Inside a cryopump, a cup at about 80 K surrounds the colder pumping array. It shades the array, freezes water vapour and carries heat down from a louver in its mouth.

Heights are from the first cold station's top face:

- **Station:** 62 mm face, six M3 threads on a 54 mm circle, 0.2 mm indium foil between.
- **Second station:** 44 mm across, higher on the same axis. The cup must go on and off over it.
- **Louver:** on four lugs inside the cup, 87 mm from the axis, tops at 150.8 mm. The lugs are separate copper pieces, silver-brazed to the wall.
- **Purge tube:** 6.35 mm, warm, 78 mm from the axis, in angle midway between two threads; not to be touched.
- **Vessel:** 199.2 mm bore, at room temperature, at least 3 mm clear. The inlet face is at 180 mm.

At most 12 W enters the mouth, which should be wide. Melt water must drain. 300 a year.

Heat has to run the length of this cup with little rise in temperature, so it is OFHC copper, 1.5 mm thick. The wall's section is about 880 mm². At 500 W/mK, 12 W over 172 mm costs 12 × 0.172 / (500 × 0.00088) = 4.7 K. The floor, from the wall at 93 mm radius in to the station's edge at 31 mm, costs another 12 × ln(93 / 31) / (2π × 500 × 0.0015) = 2.8 K. The mouth is thus about 7.5 K warmer than the floor at the station.

It is spun. At 300 a year, a deep-drawing die would add much to each piece. The 6 mm inside corner radius lets the copper flow round.

The outside is 189 mm, which leaves 5.1 mm to the vessel and a 186 mm mouth. 

A 46 mm hole in the floor passes over the 44 mm second station and leaves a ring of floor for the indium joint, with six 3.4 mm screw holes. An 11 mm hole clears the purge tube by 2.3 mm all round and drains melt water.

Nickel outside reflects the vessel's radiation. Black chrome inside absorbs radiation instead of reflecting it to the array.

The part in build123d (millimetres):

```python
"""Shield, mouth up. z = 0 is the inside of its floor, 1.7 mm above the station's top face."""

from math import cos, radians, sin
from build123d import *

CLEAR = {3: 3.4, 4: 4.5, 5: 5.5, 6: 6.6}
EDGE = 0.3  # chamfer of the cut edges that a hand meets
FOIL = 0.2


def on_circle(d, count, start=0):
    angles = [radians(start + 360 * i / count) for i in range(count)]
    return [(d / 2 * cos(a), d / 2 * sin(a)) for a in angles]


AXIS_Z = 86
CASE_TOP = 44
SPIGOT_L = 8
THROW = 12.5
CAM_LEAD = 30
CRANK_AT = (-THROW * cos(radians(CAM_LEAD)), THROW * sin(radians(CAM_LEAD)))
RISE = THROW + CRANK_AT[0]  # a position in the cold head's drive; it cancels out in ROOF_1
PLATE_Z = AXIS_Z + CASE_TOP
PLATE_T = 30
END_GAP = 1
WARM_Z = PLATE_Z + PLATE_T
CAP_Z = WARM_Z + SPIGOT_L + END_GAP + RISE
CAP_BAND = 10
SEAL_1_L = 4
LARGE_Z = CAP_Z + CAP_BAND + SEAL_1_L
LARGE_L = 121
ROOF_1 = round(LARGE_Z + LARGE_L + 2 * THROW - RISE + END_GAP, 2)
STATION_1_T = 11
SHIELD_SCREWS = on_circle(54, 6)
PURGE_AT = (0, -78)
COPPER_T = 1.5
SHIELD_Z, SHIELD_R, SHIELD_HOLE, LOUVER_TOP = ROOF_1 + STATION_1_T + FOIL + COPPER_T, 93, 46, 515
SHIELD = [(SHIELD_HOLE / 2, 0), (SHIELD_R, 0), (SHIELD_R, LOUVER_TOP - SHIELD_Z)], 6  # inside line, corner radius
PURGE_HOLE = 11


def rod(d, start, end, at=((0, 0),), mode=Mode.ADD):
    with Locations(*[(x, y, (start + end) / 2) for x, y in at]):
        Cylinder(d / 2, abs(end - start), mode=mode)


def bore(d, start, end, at=((0, 0),)):
    rod(d, start, end, at, Mode.SUBTRACT)


def spin_line(points, radius):
    with BuildLine(mode=Mode.PRIVATE) as line:
        FilletPolyline(*points, radius=radius)
    return line.wire()


def spun(form, thickness, side=Side.RIGHT):
    """A shell that lies on the outside of its mandrel line."""
    with BuildSketch(Plane.XZ) as half:
        with BuildLine():
            add(spin_line(*form))
            offset(amount=thickness, side=side)
        make_face()
    revolve(half.sketch, Axis.Z)


with BuildPart() as shield:
    spun(SHIELD, COPPER_T)
    chamfer(shield.edges().filter_by(GeomType.CIRCLE).group_by(Axis.Z)[-1], EDGE)
    for d, at in (CLEAR[3], SHIELD_SCREWS), (PURGE_HOLE, [PURGE_AT]):
        bore(d, -COPPER_T, 0, at)

result = shield.part
```
